Behind a mower's engine bay, one unit must shut off the electrics and carry two 5.8 kg batteries. It fits between side walls 592 mm apart, with its upright face 274 mm behind the middle roller and its underside 290 mm above the floor; the tail cover closes the space at 464 mm. The batteries stand 128 mm either side of the centreline at 410 mm, each held by M6 bolts 108 mm to its left and right. The upright face takes an 80 mm fan on a 71.5 mm square, a circuit board on six M3 screws, and drivers and fuses on M4 screws. Fan air must leave downwards near the drivers. The tracks shake the frame at up to 18.6 Hz, and the engine, a four-stroke single at 3000 rpm, at 25 Hz as it fires and 50 Hz as it turns. Yearly need: 800.

Bulkhead and battery floor can be one sheet, which saves a seam between them. I use 3 mm S235, laser-cut, folded twice and welded to both side walls.

The floor spans 592 mm with 11.6 kg near its rear edge, and a flat edge there would be soft. The second fold turns it up 25 mm, and this lip works as a beam from wall to wall. In 2 mm sheet I estimate the batteries' first natural frequency at 24 Hz with it, above the 18.6 Hz of the tracks but only 1 Hz from the engine's firing, so the batteries could resonate at working speed. In 3 mm the lip is 1.5 times and the flat floor 3.4 times as stiff. The frequency rises with the root of the stiffness, so the estimate lies between 24 x √1.5 = 29 Hz and 24 x √3.4 = 44 Hz, at least 4 Hz above the firing and nearly 6 Hz below the 50 Hz of the engine's turning. That is still to be tested, with the engine running.

The thicker sheet adds 2.1 kg. It also needs grommets made for a 3 mm panel, and battery bolts 35 mm long instead of 30, as strap, spacer, floor and nut take 31 mm; I ask the designers of those pieces for both.

A 3 mm sheet holds just over four turns of an M4 thread, fewer than a full nut. Self-clinching nuts and standoffs are therefore pressed in before welding, while both faces can be reached.

The fan's opening is cut as nine slots, which leaves a grille without another piece. Two groups of nine slots in the floor let the air out by the drivers.

CAD program (CadQuery, mm):

```python
"""Tail box. Bulkhead and battery floor in one sheet; the lip behind the batteries carries them across to the side plates"""

import math
import cadquery as cq

SIDES = (1, -1)  # left, right
CLEAR = {3: 3.4, 4: 4.5, 5: 5.5, 6: 6.6, 8: 9, 10: 11, 12: 13}  # clearance holes by thread
HALF, PLATE_T, COVER_T = 300, 4, 2
INNER = HALF - PLATE_T
BAY_REAR = 272
TAIL_LOW_Z = 290
LIP_SCREW_Z = 552
BOX_T, BOX_Y, BOX_TOP, BOX_REAR, BOX_LIP = 3, BAY_REAR + COVER_T, 560, 461, 25  # on 2 mm sheet the batteries could resonate with the engine's firing
GROMMETS = [(240, 532), (-240, 532), (95, 408), (-40, 408), (-75, 408)]  # (x, z) in the bulkhead
MOTOR_GROMMETS = [(245, 481), (-245, 481)]
GROMMET, MOTOR_GROMMET, AERIAL_GROMMET = (20, 15), (30, 24), (8, 3)  # hole and bore
AERIAL_SLOT = (-159, 491)
AERIAL_HOLE = (0, 445)
CLINCH_HOLE = 5.4
STANDOFF_D = 4.2
BATTERY, BATTERY_X, BATTERY_Y, BATTERY_PLAY = (181, 77, 167), 128, 410, 0.75  # each side, for a case 1 oversize
STRAP_HOLE = BATTERY[0] / 2 + BATTERY_PLAY + COVER_T + 15
BOARD_AT = (0, 485)
BOARD_HOLES = (80, 90)
UNITS = {  # place, width, height, depth, distance between the two screws
    "Motor driver": ([(195, 345), (-195, 345)], 130, 76, 44, 146),
    "Contactor": ([(150, 440)], 44, 48, 52, 60),
    "Fuse holder": ([(150, 515)], 60, 28, 26, 76),
    "Control fuse": ([(140, 482)], 40, 20, 20, 56),
    "Charge fuse": ([(165, 400)], 40, 20, 20, 56),
    "Earth bar": ([(-147, 461)], 84, 24, 14, 100),
    "Starter solenoid": ([(-150, 425)], 38, 38, 44, 54),
    "Receiver": ([(-150, 530)], 46, 26, 16, 60),
    "Regulator": ([(0, 478)], 100, 70, 34, 116),  # on the bulkhead's front, in the open bay
}
UNIT_SCREWS = [(x + s * unit[4] / 2, z) for name, unit in UNITS.items() if name != "Regulator" for x, z in unit[0] for s in SIDES]
REGULATOR_AT = UNITS["Regulator"][0][0]
REGULATOR_SCREWS = [(REGULATOR_AT[0] + s * UNITS["Regulator"][4] / 2, REGULATOR_AT[1]) for s in SIDES]
FAN_AT = (0, 345)
FAN_PITCH = 71.5
FAN_BORE = 76.4
FAN_SCREWS = [(FAN_AT[0] + a * FAN_PITCH / 2, FAN_AT[1] + b * FAN_PITCH / 2) for a in SIDES for b in SIDES]
LAMP_SOCKET_AT = (-272, 510)
BOARD_SCREWS = [(BOARD_AT[0] + a * BOARD_HOLES[0], BOARD_AT[1] + b * BOARD_HOLES[1] / 2) for a in (1, 0, -1) for b in SIDES]
BOX_FACE = BOX_Y + BOX_T

box = (
    cq.Workplane("YZ")
    .polyline([
        (BOX_REAR, TAIL_LOW_Z + BOX_LIP),
        (BOX_REAR, TAIL_LOW_Z),
        (BOX_Y, TAIL_LOW_Z),
        (BOX_Y, BOX_TOP),
        (BOX_FACE, BOX_TOP),
        (BOX_FACE, TAIL_LOW_Z + BOX_T),
        (BOX_REAR - BOX_T, TAIL_LOW_Z + BOX_T),
        (BOX_REAR - BOX_T, TAIL_LOW_Z + BOX_LIP),
    ])
    .close()
    .extrude(INNER, both=True)
    .edges("|X").edges(">>Z[1]").fillet(BOX_T)  # inside of the bends
    .edges("|X").edges("<Z").fillet(2 * BOX_T)  # outside of the bends
)

bulkhead_holes = (
    cq.Workplane("XZ", origin=(0, BOX_FACE, 0))
    .pushPoints(GROMMETS).circle(GROMMET[0] / 2)
    .pushPoints(MOTOR_GROMMETS).circle(MOTOR_GROMMET[0] / 2)
    .pushPoints([LAMP_SOCKET_AT]).circle(16.4 / 2)
)
for up in range(-32, 33, 8):  # the fan's grille
    bulkhead_holes = (
        bulkhead_holes
        .pushPoints([(FAN_AT[0], FAN_AT[1] + up)])
        .slot2D(round(math.sqrt(FAN_BORE ** 2 - 4 * up ** 2)), 5)
    )
bulkhead_holes = (
    bulkhead_holes
    .pushPoints(FAN_SCREWS).circle(CLEAR[4] / 2)
    .pushPoints([AERIAL_SLOT]).slot2D(26, 8, 90)
    .pushPoints([*UNIT_SCREWS, *REGULATOR_SCREWS, (0, LIP_SCREW_Z)]).circle(CLINCH_HOLE / 2)  # for self-clinching nuts M4
    .pushPoints(BOARD_SCREWS).circle(STANDOFF_D / 2)  # for self-clinching standoffs M3
    .extrude(BOX_T)
)

floor_holes = (
    cq.Workplane("XY", origin=(0, 0, TAIL_LOW_Z))
    .pushPoints([(s * BATTERY_X + e * STRAP_HOLE, BATTERY_Y) for s in SIDES for e in SIDES])
    .circle(CLEAR[6] / 2)
    .pushPoints([(x + 58 * i, 342 + 12 * j) for x, _ in UNITS["Motor driver"][0] for i in (-1, 0, 1) for j in (-1, 0, 1)])
    .slot2D(50, 6)  # the fan's air leaves past the drivers' fins
    .pushPoints([AERIAL_HOLE]).circle(AERIAL_GROMMET[0] / 2)
    .extrude(BOX_T)
)

result = box.cut(bulkhead_holes).cut(floor_holes)
```
